Right side of a soldering robot's base, 525 mm long, 300 a year, indoors; its column takes half of 125 N sideways, 470 mm above the screws. From the outer face (x), front end (y) and bench (z), it seats a 3 mm deck at z 132 (M3, x 36, y 20/180/345/505), cross members at z 93 (M5, x 50, y 90/350, dowels 7.5 behind), the floor at z 22 (M4, x 48, y 60/230/420, and M8 feet, y 22/490) and a 2 mm tray sliding in at z 30 to x 57 (M4, x 67, y 370). The column stands outside (M6, y 396/466, z 62/110; dowels y/z 411/110 and 451/62), the rear panel behind (M4, x 5, z 62/110), and the inner face takes a corner angle (M4, y 19, z 119), earth lug (M4, y 505, z 62) and earth bar (M3, y 392/480, z 62).

Deck, cross members, floor and tray all want a straight seat along the whole length, so one extruded section in 6063-T6 gives them all. 300 pieces use 158 m of it a year, enough to carry a die. The bar is sawn, then drilled in a jig.

The body is hollow, with a 4 mm outer wall. That is too thin for the column's M6 threads, so two bands, 14 high at z 62 and 110, thicken it to 11 mm. The column's moment is 62.5 N x 470 mm = 29 N·m; over 48 mm between screw rows that is 610 N, or 305 N a screw. The same bands hold the rear panel's threads.

The cross members' ledge is 10 thick for M5 and dowels, and the bottom flange 8 for the feet. The tray's groove is 2.6 high, so a 2 mm sheet slides freely. A T-slot with a 6 mm mouth runs along the top.

The model, in FreeCAD:

```python
"""Right side member."""

import FreeCAD as App
import Part
from FreeCAD import Vector

HALF_BASE, BASE_DEPTH = 340, 525
FOOT_H = 20
SHEET = 2
DECK_Z = 135
DECK_T = 3
FLOOR_Z, SIDE_W = FOOT_H + SHEET, 28
TRAY_Z, LEDGE_Z, LEDGE_T, RIB_T = 30, 93, 10, 11
FOOT_X, FRONT_FOOT_Y, REAR_FOOT_Y = 292, 22, 490
FLOOR_SCREW_Y = (60, 230, 420)
CROSS_Y = (90, 350)
CROSS_SCREW_X = 290
CROSS_DOWEL_Y = 7.5
DECK_SCREW_X, DECK_SCREW_Y = 304, (20, 180, 345, 505)
TRAY_SCREW_X = 273
TRAY_SCREW_Y = 370
ANGLE_Z = 119
ANGLE_HOLE = 19
RIB_Z, REAR_SCREW_X = (62, 110), 335
TRAY_TOP = TRAY_Z + SHEET
EARTH_Z = 62
EARTH_BAR_Y = 436
EARTH_BAR_PITCH = 88
SIDE_EARTH = (505, EARTH_Z)
COLUMN_Y = 376
COLUMN_SCREWS = [(y, z) for y in (20, 90) for z in RIB_Z]
COLUMN_DOWELS = [(35, RIB_Z[1]), (75, RIB_Z[0])]
PITCH = {3: 0.5, 4: 0.7, 5: 0.8, 6: 1.0, 8: 1.25}
DOWEL_SEAT = 4.98
WAY = {"+x": (1, 0, 0), "-x": (-1, 0, 0), "+y": (0, 1, 0), "-y": (0, -1, 0), "+z": (0, 0, 1), "-z": (0, 0, -1)}


def on(way, level, points):
    """Places on a face that looks along way; the points give the two other coordinates in x, y, z order."""
    k = "xyz".index(way[1])
    return [(Vector(*p[:k], level, *p[k:]), Vector(*WAY[way])) for p in points]


def shifted(points, x, y):
    return [(u + x, v + y) for u, v in points]


def hole(shape, places, d, depth):
    return shape.cut([Part.makeCylinder(d / 2, depth, point, -way) for point, way in places])


def tapped(shape, places, d, depth):
    """A blind thread with its tap drill's run-out."""
    shape = hole(shape, places, d, depth)
    return hole(shape, places, round(d - PITCH[d], 1), depth + 3 * PITCH[d])


def outline(*points):
    """A closed outline in the XZ plane."""
    corners = [Vector(x, 0, z) for x, z in points]
    return Part.Face(Part.makePolygon(corners + corners[:1]))


def pane(x0, x1, z0, z1, radius=0):
    """A bar over the full depth; radius rounds its long edges."""
    bar = Part.makeBox(x1 - x0, BASE_DEPTH, z1 - z0, Vector(x0, 0, z0))
    if radius:
        bar = bar.makeFillet(radius, [e for e in bar.Edges if abs(e.CenterOfMass.y - BASE_DEPTH / 2) < 0.01])
    return bar


def side_member():
    """Extrusion with a T-slot on top, ledges for deck and cross members, and a groove for the tray; x = 0 is its outer face."""
    under_deck = DECK_Z - DECK_T
    profile = outline((0, FLOOR_Z), (0, DECK_Z), (-SIDE_W, DECK_Z), (-SIDE_W, under_deck), (-42, under_deck), (-42, under_deck - 5),
                      (-SIDE_W, under_deck - 5), (-SIDE_W, LEDGE_Z), (-58, LEDGE_Z), (-58, LEDGE_Z - LEDGE_T), (-SIDE_W, LEDGE_Z - LEDGE_T),
                      (-SIDE_W, TRAY_Z), (-53, TRAY_Z), (-53, TRAY_TOP + 3), (-61, TRAY_TOP + 3), (-61, TRAY_TOP + 0.6), (-56, TRAY_TOP + 0.6),
                      (-56, TRAY_Z), (-75, TRAY_Z), (-75, FLOOR_Z))
    member = profile.extrude(Vector(0, BASE_DEPTH, 0))
    top_edge = Vector(0, BASE_DEPTH / 2, DECK_Z)
    member = member.makeFillet(2, [e for e in member.Edges if e.CenterOfMass.distanceToPoint(top_edge) < 0.01])

    slot = pane(-23, -17, DECK_Z - 4, DECK_Z).fuse(pane(-25, -15, DECK_Z - 7, DECK_Z - 3))
    ribs = [pane(-RIB_T, -4, z - 7, z + 7) for z in RIB_Z]
    chamber = pane(-23, -4, FLOOR_Z + 5, DECK_Z - 11, 2).cut(ribs)
    member = member.cut(slot).cut(chamber).removeSplitter()

    member = hole(member, on("+z", under_deck, [(DECK_SCREW_X - HALF_BASE, y) for y in DECK_SCREW_Y]), 3, 5)
    member = hole(member, on("+z", LEDGE_Z, [(CROSS_SCREW_X - HALF_BASE, y) for y in CROSS_Y]), 5, LEDGE_T)
    member = hole(member, on("+z", LEDGE_Z, [(CROSS_SCREW_X - HALF_BASE, y + CROSS_DOWEL_Y) for y in CROSS_Y]), DOWEL_SEAT, LEDGE_T)
    flange = [(FOOT_X, y) for y in FLOOR_SCREW_Y] + [(TRAY_SCREW_X, TRAY_SCREW_Y)]
    member = hole(member, on("-z", FLOOR_Z, shifted(flange, -HALF_BASE, 0)), 4, TRAY_Z - FLOOR_Z)
    member = hole(member, on("-z", FLOOR_Z, [(FOOT_X - HALF_BASE, y) for y in (FRONT_FOOT_Y, REAR_FOOT_Y)]), 8, TRAY_Z - FLOOR_Z)
    member = hole(member, on("+x", 0, shifted(COLUMN_SCREWS, COLUMN_Y, 0)), 6, RIB_T)
    member = hole(member, on("+x", 0, shifted(COLUMN_DOWELS, COLUMN_Y, 0)), DOWEL_SEAT, RIB_T)
    member = hole(member, on("-x", -SIDE_W, [(ANGLE_HOLE, ANGLE_Z), SIDE_EARTH]), 4, 5)
    return tapped(member, on("+y", BASE_DEPTH, [(REAR_SCREW_X - HALF_BASE, z) for z in RIB_Z]), 4, 9)


plain = side_member()
earth_bar = [(EARTH_BAR_Y + i * EARTH_BAR_PITCH / 2, EARTH_Z) for i in (-1, 1)]
member = hole(plain, on("-x", -SIDE_W, earth_bar), 3, 5)  # for the earth bar

result = member.removeSplitter()
Part.show(result)
```
